An enclosed power supply stands on the floor panel of a machine. Its threads are on its underside, but a fitter can reach it only from above. This piece joins the two.

From the supply's centre:

- The supply measures 115 × 215 × 30 mm and weighs 0.76 kg.
- It has four M4 threads, 5.5 mm deep, on a rectangle of 50 × 150 mm.
- The floor has four M3 nuts on a rectangle of 90 × 228 mm, and is otherwise flat there.
- Cross bars leave 245 mm of length; the width may reach 130 mm.
- Two more bars cross 82 mm above the floor, one over the supply's middle and one over two of the nuts. The supply is fitted and changed with the floor out of the machine; the floor comes out downward, with the supply on it.
- Nothing may stand out below.
- Some of the supply's heat should pass to the floor.
- Dry, indoors, out of sight.
- The line needs 400 a year.

The answer is a flat adapter: the supply is screwed to it from below on the bench, then both are set on the floor and held from above. It is laser-cut from 3.04 mm 6061-T6 and countersunk. Out of sight in a dry base it needs no finish, and bare aluminium passes heat well.

The thickness follows from the countersunk M4 heads. They take 2.2 mm, so 0.8 mm of straight hole remains, and the underside lies flat on the floor. An 8 mm screw then reaches 5 mm into the supply, just short of the thread's end.

The plate is as wide as the supply and 240 mm long, which leaves 2.5 mm to the bar at each end. The four M3 holes lie beyond the supply's ends, with 3.6 mm between its case and the screw heads, so a key goes straight down to them once the floor is out on the bench.

The model, in build123d:

```python
"""Supply plate. Lets the supply be changed from above."""

from build123d import *

PLATE_3 = 3.04
CLEAR = {3: 3.4, 4: 4.5, 5: 5.5, 6: 6.6}
SUPPLY_HOLES = (50, 150)
SUPPLY_PLATE_SCREWS = (90, 228)
AXES = {"+X": (1, 0, 0), "-X": (-1, 0, 0), "+Y": (0, 1, 0), "-Y": (0, -1, 0), "+Z": (0, 0, 1), "-Z": (0, 0, -1)}
HANGING = (Align.CENTER, Align.CENTER, Align.MAX)
CUT = Mode.SUBTRACT


def on(side, level, points=((0, 0),)):
    """Places on the face that looks toward side; the points give the other two coordinates."""
    k = "XYZ".index(side[1])
    return [Plane((*p[:k], level, *p[k:]), x_dir=AXES["+X" if k else "+Y"], z_dir=AXES[side]).location for p in points]


def corners(width, height, centres=((0, 0),)):
    return [(x + i * width / 2, y + j * height / 2) for x, y in centres for i in (-1, 1) for j in (-1, 1)]


def bore(places, d, depth):
    """A hole with a flat floor, or right through; at a thread's major diameter it is tapped."""
    with Locations(places):
        Cylinder(d / 2, depth, align=HANGING, mode=CUT)


def lead_in(places, d, size=0.5):
    with Locations(places):
        Cone(d / 2 - 0.2, d / 2 + size, size + 0.2, align=HANGING, mode=CUT)


def countersink(places, m, depth):
    bore(places, CLEAR[m], depth)
    lead_in(places, CLEAR[m], (2.24 * m - CLEAR[m]) / 2)  # ISO 10642


def pad(places, width, height, radius, amount, mode=Mode.ADD):
    """A rectangle with round corners, raised from the face, or sunk into it by a negative amount."""
    with BuildSketch(*places) as outline:
        RectangleRounded(width, height, radius)
    extrude(outline.sketch, amount, mode=mode)


with BuildPart() as p:
    pad(on("+Z", 0), 115, SUPPLY_PLATE_SCREWS[1] + 12, 3, PLATE_3)
    countersink(on("-Z", 0, corners(*SUPPLY_HOLES)), 4, PLATE_3)
    bore(on("-Z", 0, corners(*SUPPLY_PLATE_SCREWS)), CLEAR[3], PLATE_3)

result = p.part
```
